- Link between the two drives of a small robot's shoulder: the pitch drive turns it, and it carries the roll drive.
- Datum: where the axes cross. Roll axis along x, pitch axis along y, z up.
- Pitch output: face at y −38, looking toward +y; 18 mm pilot, six M3 threads on a 27 mm circle, one of them straight up, and a 2.5 mm dowel at x −6.8, z 11.7.
- Roll drive: 56 mm across, from x −26 to its output face at x 26. Front shoulder at x 20, 40 mm spigot, six M3 threads on a 48 mm circle, one of them straight up, and a 2.5 mm dowel at y 24, z 0.
- The arm's fork turns from x 26 forward.
- A cover is screwed on from below and a cable clip from above: M3 at x ±8, y −34, 28.5 mm from the roll axis.
- Peak 18 Nm about each axis.
- One design for left and right, 200 a year.

The two faces stand at right angles, so the part is an L, milled from a block of 6061-T6 with both pilot seats bored.

The base on the pitch flange is 8 mm thick. It ends at y −30, 2 mm from the roll drive's body. The front plate fills x 20 to 25: 5 mm thick, with 1 mm left to the turning fork. Screw heads are sunk 3 mm in both, and at the front they end flush.

Pitch torque twists the front plate where it leaves the base. There it is 57 mm wide: 3 × 18,000 / (57 × 5²) = 38 MPa, which 6061 carries easily, so the dearer alloy isn't needed.

Top and bottom are alike, with the same M3 threads in each edge. Turned over, the bracket therefore fits the other shoulder.

CAD program (CadQuery, mm):

```python
"""Shoulder bracket. The same on both sides, turned over."""

import math
import cadquery as cq

SHOULDER_Y = 150
SIDE_Y = (54, 60)
DOWEL_D = 2.5
DOWEL_ANGLE = -30

# the drive
D = 56
LENGTH = 52  # the shoulders hold arm and payload level: the small gears and board, with a longer motor
PROUD = 6
PILOT = 18
CIRCLE = 27

# M3 screws
PITCH = 0.5
CLEAR = 3.4
RECESS = 6

SHOULDER_PLATE = (LENGTH / 2 - PROUD, LENGTH / 2 - 1)
PITCH_Y = SIDE_Y[1] + LENGTH - SHOULDER_Y
BRACKET_T, BRACKET_R, DOME_SCREW_X, DOME_SCREW_Y = 8, D / 2 + 0.5, 8, PITCH_Y + 4


def polar(radius, degrees):
    return radius * math.cos(math.radians(degrees)), radius * math.sin(math.radians(degrees))


def dome_screw_holes():
    """Tapped holes; a blind one has its drilled run-out, which ends in the drill's point."""
    depth = 8 - 3 + 1.5 * PITCH
    core, floor = (3 - PITCH) / 2, depth + 1.6 * PITCH
    hole = (
        cq.Workplane("XZ", origin=(DOME_SCREW_X, DOME_SCREW_Y, BRACKET_R))
        .polyline([
            (0, 0),
            (3 / 2, 0),
            (3 / 2, -depth),
            (core, -depth),
            (core, -floor),
            (0, -floor - core * math.tan(math.radians(20))),
        ])
        .close()
        .revolve(360, (0, 0, 0), (0, 1, 0))
    )
    return hole.mirror("YZ", union=True).mirror("XY", union=True)


r = BRACKET_R
roll_plate = (
    cq.Workplane("YZ", origin=(SHOULDER_PLATE[0], 0, 0))
    .moveTo(PITCH_Y, -r)
    .lineTo(0, -r)
    .threePointArc((r, 0), (0, r))
    .lineTo(PITCH_Y, r)
    .close()
    .extrude(SHOULDER_PLATE[1] - SHOULDER_PLATE[0])
)
pitch_plate = (
    cq.Workplane("XY")
    .box(SHOULDER_PLATE[0] + 19, BRACKET_T, 2 * r, centered=(False, False, True))
    .translate((-19, PITCH_Y, 0))
    .edges("|Y and <X")
    .fillet(6)
)
bracket = roll_plate.union(pitch_plate)

# The pilot bore, the screw seats and the dowel's hole for the pitch drive's output flange
bracket = (
    bracket
    .copyWorkplane(cq.Workplane("XZ", origin=(0, PITCH_Y, 0)))
    .cskHole(PILOT, PILOT + 2 * 0.5, 90)
    .copyWorkplane(cq.Workplane("ZX", origin=(0, PITCH_Y + BRACKET_T, 0)))
    .polarArray(CIRCLE / 2, 0, 360, 6)
    .cboreHole(CLEAR, RECESS, BRACKET_T - 5)
    .copyWorkplane(cq.Workplane("ZX", origin=(0, PITCH_Y + BRACKET_T, 0)))
    .pushPoints([polar(CIRCLE / 2, DOWEL_ANGLE)])
    .hole(DOWEL_D + 0.1)
)

# The pilot bore, screw seats and dowel hole of the roll drive's mounting ring
bracket = (
    bracket
    .copyWorkplane(cq.Workplane("ZY", origin=(SHOULDER_PLATE[0], 0, 0)))
    .cskHole(D - 16, D - 16 + 2 * 0.3, 90)
    .copyWorkplane(cq.Workplane("YZ", origin=(SHOULDER_PLATE[1], 0, 0)))
    .polarArray((D - 8) / 2, 90, 360, 6)
    .cboreHole(CLEAR, RECESS, 3)
    .copyWorkplane(cq.Workplane("YZ", origin=(SHOULDER_PLATE[1], 0, 0)))
    .pushPoints([((D - 8) / 2, 0)])
    .hole(DOWEL_D + 0.1)
)

bracket = bracket.cut(dome_screw_holes())

result = bracket
```
